Above the left bearing wall of a pendulum cradle we need a carrier for valves and sensors. Measured from the pendulum's pivot, y backward and z up, the wall below is 60 mm thick aluminium with a flat top at z = 345 from y = −130 to 745. The pendulum swings on its right side, so nothing but the valves and 28 mm of the speed sensor may stand out there. The valve block with its accumulator, 15 kg, goes on that inner face round y = 610, z = 1,000, with four M8 screws. A trigger socket goes on the outer face at y = 630, z = 740. A speed sensor sits at y = −102, z = 425 on a face that slopes down to the front at 42°. The whole rides on a cantilever, so weight counts. Three a year.

The piece continues the wall below, 60 mm thick in 6061, and weighs about 63 kg; steel would weigh nearly three times as much. The thickness lets it stand on its seam and take deep threads for the valve block.

Its front edge slopes at 42° from z = 400 up to 1,100. That gives the sensor its face and leaves out 44 kg at the far end of the cantilever.

Nothing may stand out inside, so it is screwed down from above, through its own height. Two M16 screws stand at y = −40 and 190, where the slope is still low enough for lengths of 120 and 200 mm. Their heads sit in 25 mm wells drilled from the slope, each on a steel washer, 6 mm thick at its rim, whose underside fits the drill's cone. Further back the valves' weight only presses the seam together. Two 16 mm pins, at y = 70 and 600, fix its position.

It is milled from plate, with the sloped edge cut in the same outline.

At 63 kg it is too heavy to set on its pins by hand, so the slope has an M12 thread, 30 mm deep, at y = 460 in the middle of the thickness. A swivel eye there hangs it nearly level, as its ring leans forward over the centre of gravity at y = 434.

CAD program (build123d, mm):

```python
"""Left upper cheek, lying on its outer face: x is the brief's y and y its z, both from the pivot; z runs from the outer face to the inner one."""

import math
from functools import cache
from typing import NamedTuple
from build123d import *

PITCH = {4: 0.7, 5: 0.8, 6: 1, 8: 1.25, 10: 1.5, 12: 1.75, 16: 2, 20: 2.5}
CLEAR = {4: 4.5, 5: 5.5, 6: 6.6, 8: 9, 10: 11, 12: 13.5, 16: 17.5, 20: 22}
HEAD = {4: 7, 5: 8.5, 6: 10, 8: 13, 10: 16, 12: 18, 16: 24, 20: 30}
SOCKET = {4: 3, 5: 4, 6: 5, 8: 6, 10: 8, 12: 10, 16: 14, 20: 17}
COUNTERBORE = {6: 11, 8: 15, 10: 18, 12: 20}
COLUMN_X, COLUMN_Y, CARRIAGE_Z = 25, 15, 1690
COLUMN_D = 560
WAY_T = 19.5
PIVOT_AT = (-45, -855, 310)
CRADLE_GAP, CHEEK_T, CHEEK_FRONT, CHEEK_REAR, RIGHT_CHEEK_REAR = 260, 60, -130, 745, 670
CHEEK_SEAM = 345
CHEEK_NOSE = 400
CHEEK_APEX = (640, 1100)
CHEEK_LIFTING_Y = 460  # a swivel eye in the slope has its ring above the centre of gravity
CHEEK_BOLTS_Y, CHEEK_BOLT_REACH, CHEEK_DOWEL, CHEEK_DOWEL_L, CHEEK_DOWELS_Y = (-40, 190), 30, 16, 50, (70, 600)
WELL_D = 25
WASHER_D = 24.8
WASHER_T = 6
DRILL_POINT = 118
PLUG_AT = (630, 740)
SPEED_SENSOR_Y = -102
SPEED_SENSOR = (70, 80, 70)
MANIFOLD_AT = (610, 1000)
MANIFOLD = (130, 120, 140)
UP, DOWN, LEFT, RIGHT, FORE, AFT = (0, 0, 1), (0, 0, -1), (-1, 0, 0), (1, 0, 0), (0, -1, 0), (0, 1, 0)
HERE = Location()


def spot(at, up=UP, x=None):
    return Location(Plane(at, x_dir=x or (AFT if abs(up[0]) > 0.9 else RIGHT), z_dir=up))


def side(x):
    """A plate that stands along y, its left face at x."""
    return spot((x, 0, 0), RIGHT)


def point(frame, *at):
    return tuple((frame * Pos(*at)).position)


def way(frame, along=UP):
    return tuple((frame * Pos(*along)).position - frame.position)


def both(size):
    return (-size, size)


def grid(xs, ys):
    return [(x, y) for x in xs for y in ys]


def polar(radius, angle):
    return (radius * math.cos(math.radians(angle)), radius * math.sin(math.radians(angle)))


def circle_of(count, pcd, start=0):
    return [polar(pcd / 2, start + 360 * k / count) for k in range(count)]


def outline(corners):
    """A face through corners (x, y), or (x, y, radius) where they are rounded."""
    face = Face(Wire.make_polygon([c[:2] for c in corners]))
    for x, y, radius in (c for c in corners if len(c) > 2):
        face = face.fillet_2d(radius, [face.vertices().sort_by_distance((x, y, 0))[0]])
    return face


def section(*corners):
    """Half the section of a round piece, from corners (diameter, z)."""
    return Face(Wire.make_polygon([(d / 2, 0, z) for d, z in corners]))


def hexagon(across, low, high, at=HERE, mode=Mode.ADD):
    face = outline(circle_of(6, across / math.cos(math.radians(30))))
    extrude(at * Pos(0, 0, low) * face, amount=high - low, dir=way(at), mode=mode)


class Drilled(NamedTuple):
    """A hole: drilled to depth, perhaps flat-bottomed or reamed, perhaps tapped for the length of thread."""
    at: tuple
    along: tuple
    d: float
    depth: float
    flat: bool = False
    ream: bool = False
    tap: float = 0
    thread: float = 0
    pitch: float = 0


def tapped(m, at, along, thread, through=False, pitch=None):
    pitch = pitch or PITCH[m]
    step = 0.05 if m - pitch < 13 else 0.25  # stock drills
    return Drilled(at, along, round(round((m - pitch) / step) * step, 2), thread if through else math.ceil(thread + 3 * pitch), tap=m, thread=thread, pitch=pitch)


def drill(holes):
    """Cuts the holes, their threads at the major diameter."""
    steps = [(hole, *step) for hole in holes for step in ((hole.tap, 0, hole.thread), (hole.d, hole.thread, hole.depth))]
    add([Solid.make_cylinder(d / 2, end - start, Plane(hole.at, z_dir=hole.along).offset(start)) for hole, d, start, end in steps if end > start], mode=Mode.SUBTRACT)


def cone_height(outer, inner=0):
    return (outer - inner) / 2 / math.tan(math.radians(DRILL_POINT / 2))


def drill_points(holes):
    add([Solid.make_cone(hole.d / 2, 0, cone_height(hole.d), Plane(hole.at, z_dir=hole.along).offset(hole.depth)) for hole in holes], mode=Mode.SUBTRACT)


class Bolts(NamedTuple):
    """Cap screws that pass through grip and enter the piece behind their seats; z of a seat points to the head."""
    name: str
    m: int
    length: int
    grip: float
    seats: list
    sunk: float = 0

    def some(self, first, count):
        return self._replace(seats=self.seats[first : first + count])

    def threads(self, frame, through=0):
        reach = math.ceil(self.length - self.grip + self.sunk + 2 * PITCH[self.m])
        seats = [frame.inverse() * seat for seat in self.seats]
        return [tapped(self.m, point(s, 0, 0, 0), way(s, DOWN), through or reach, bool(through)) for s in seats]

    def passages(self, frame, low=0, high=None):
        high = high or self.grip
        sunk = self.sunk if high == self.grip else 0
        holes = []
        for s in (frame.inverse() * seat for seat in self.seats):
            holes += [Drilled(point(s, 0, 0, high), way(s, DOWN), COUNTERBORE[self.m], sunk, flat=True)] if sunk else []
            holes += [Drilled(point(s, 0, 0, high - sunk), way(s, DOWN), CLEAR[self.m], high - sunk - low)]
        return holes

    def fitted(self):
        return [seat * Pos(0, 0, self.grip - self.sunk) * make_cap_screw(self.m, self.length) for seat in self.seats]


ALL_BOLTS = []


def bolts(name, m, length, grip, faces, points, sunk=0):
    faces = faces if isinstance(faces, list) else [faces]
    ALL_BOLTS.append(Bolts(name, m, length, grip, [face * Pos(*p) for face in faces for p in points], sunk))
    return ALL_BOLTS[-1]


WAY_Y = COLUMN_D / 2 + WAY_T
CARRIAGE = Pos(COLUMN_X, COLUMN_Y - WAY_Y, CARRIAGE_Z)
CRADLE = CARRIAGE * Pos(*PIVOT_AT)
CHEEK_X = CRADLE_GAP / 2
CHEEKS = [CRADLE * side(-CHEEK_X - CHEEK_T), CRADLE * side(CHEEK_X)]
SLOPE = math.atan2(CHEEK_APEX[1] - CHEEK_NOSE, CHEEK_APEX[0] - CHEEK_FRONT)


def slope_at(y):
    return CHEEK_NOSE + (y - CHEEK_FRONT) * math.tan(SLOPE)


MANIFOLD_FACE = CRADLE * spot((-CHEEK_X, *MANIFOLD_AT), RIGHT)
SPEED_SENSOR_AT = CRADLE * spot((-CHEEK_X - CHEEK_T / 2, SPEED_SENSOR_Y, slope_at(SPEED_SENSOR_Y)), (0, -math.sin(SLOPE), math.cos(SLOPE)))
PLUG_FACE = CRADLE * spot((-CHEEK_X - CHEEK_T, *PLUG_AT), LEFT, FORE)
WELL_MOUTHS = [round(slope_at(y + WELL_D / 2) - CHEEK_SEAM) for y in CHEEK_BOLTS_Y]
CHEEK_BOLTS = [bolts(name, 16, length, mouth, CRADLE * Pos(0, 0, CHEEK_SEAM), grid(both(CHEEK_X + CHEEK_T / 2), [y]), mouth - length + CHEEK_BOLT_REACH)
               for name, length, y, mouth in zip(("Short cheek screw", "Long cheek screw"), (120, 200), CHEEK_BOLTS_Y, WELL_MOUTHS)]
MANIFOLD_BOLTS = bolts("Valve block screw", 8, 160, MANIFOLD[2], MANIFOLD_FACE, grid(both(40), (-45, 5)))
SPEED_SENSOR_BOLTS = bolts("Speed sensor screw", 5, 80, SPEED_SENSOR[2], SPEED_SENSOR_AT, grid([8], both(22)))
PLUG_BOLTS = bolts("Test socket screw", 5, 16, 6, PLUG_FACE, grid(both(24), [0]))


def cheek_dowel_holes(along):
    return [Drilled((y, CHEEK_SEAM, CHEEK_T / 2), along, CHEEK_DOWEL, CHEEK_DOWEL_L / 2 + 2, ream=True) for y in CHEEK_DOWELS_Y]


def upper_cheek_face(hand):
    rear = RIGHT_CHEEK_REAR if hand else CHEEK_REAR  # hand 0 is this cheek; hand 1, its counterpart on the right, is shorter
    return outline([(CHEEK_FRONT, CHEEK_SEAM), (rear, CHEEK_SEAM), (rear, CHEEK_APEX[1], 10), (*CHEEK_APEX, 20), (CHEEK_FRONT, CHEEK_NOSE)])


def screw_wells():
    return [Drilled((y, CHEEK_SEAM + joint.grip, CHEEK_T / 2), FORE, WELL_D, joint.sunk + WASHER_T - cone_height(WELL_D, WASHER_D)) for y, joint in zip(CHEEK_BOLTS_Y, CHEEK_BOLTS)]


def upper_cheek_holes(hand):
    frame = CHEEKS[hand]
    holes = cheek_dowel_holes(AFT) + screw_wells() + [Drilled((y, CHEEK_SEAM, CHEEK_T / 2), AFT, CLEAR[16], joint.grip - joint.sunk) for y, joint in zip(CHEEK_BOLTS_Y, CHEEK_BOLTS)]
    lifting = tapped(12, (CHEEK_LIFTING_Y, slope_at(CHEEK_LIFTING_Y), CHEEK_T / 2), (math.sin(SLOPE), -math.cos(SLOPE), 0), 30)
    return holes if hand else holes + [lifting] + MANIFOLD_BOLTS.threads(frame) + SPEED_SENSOR_BOLTS.threads(frame) + PLUG_BOLTS.threads(frame)


@cache
def make_cap_screw(m, length):
    with BuildPart() as screw:
        revolve(section((0, -length), (m - 1.2, -length), (m, 0.6 - length), (m, 0), (HEAD[m], 0), (HEAD[m], 0.9 * m), (HEAD[m] - 0.2 * m, m), (0, m)))
        hexagon(SOCKET[m], 0.45 * m, m, mode=Mode.SUBTRACT)
    return screw.part


hand = 0

with BuildPart() as cheek:
    extrude(upper_cheek_face(hand), amount=CHEEK_T, dir=UP)
    drill(upper_cheek_holes(hand))
    drill_points(screw_wells())

result = cheek.part
```
